A robotic lawn mower rolls on two free-swivelling front wheels, and each needs a tread. The wheel is glass-filled polypropylene. Its rim is 36 mm wide and 82 mm across at the middle, falling away by 0.6 degrees toward both edges, and its axle runs 45 mm above the ground.

Each wheel normally carries about 18 N, but 110 N if the mower tips onto one corner. It rolls at 0.38 m/s over grass, paving and grit, swivels under load at every turn, and stays outdoors all season. We need 40,000 a year.

The tread must stay on a rim with no flanges while the wheel twists on the spot. I mould TPE straight over the polypropylene wheel, which is laid in the tool, so it bonds over the full 36 mm and needs no glue or groove. The bore simply copies the rim, and the parting line runs round the middle, where the rim is largest.

The axle height sets the outside at 45 mm radius. That leaves 4 mm of rubber at the middle. Toward the edges I let the surface fall in one arc to a radius of 42.5, about 1.7 mm thick. On paving the wheel then stands on the middle of its crown, so it scrubs a narrow patch when it swivels, not the whole width. The arc also gives both mould halves ample draft.

The model, in CadQuery:

```python
"""Caster tyre."""

import math
import cadquery as cq

CASTER_R = 45
CASTER_W = 36
CASTER_RIM = 41


def lean(height, draft):
    return abs(height) * math.tan(math.radians(draft))


def bulged(r, z, half, side):
    """Points of a wall that has draft both ways from z."""
    return [(r + side * lean(half, 0.6), z - half), (r, z), (r + side * lean(half, 0.6), z + half)]


half = CASTER_W / 2
inside = bulged(CASTER_RIM, 0, half, -1)
tyre = (
    cq.Workplane("XZ")
    .polyline([(CASTER_RIM + 1.5, -half), *inside, (CASTER_RIM + 1.5, half)])
    .threePointArc((CASTER_R, 0), (CASTER_RIM + 1.5, -half))
    .close()
    .revolve(360, (0, 0), (0, 1))
)

result = tyre
```
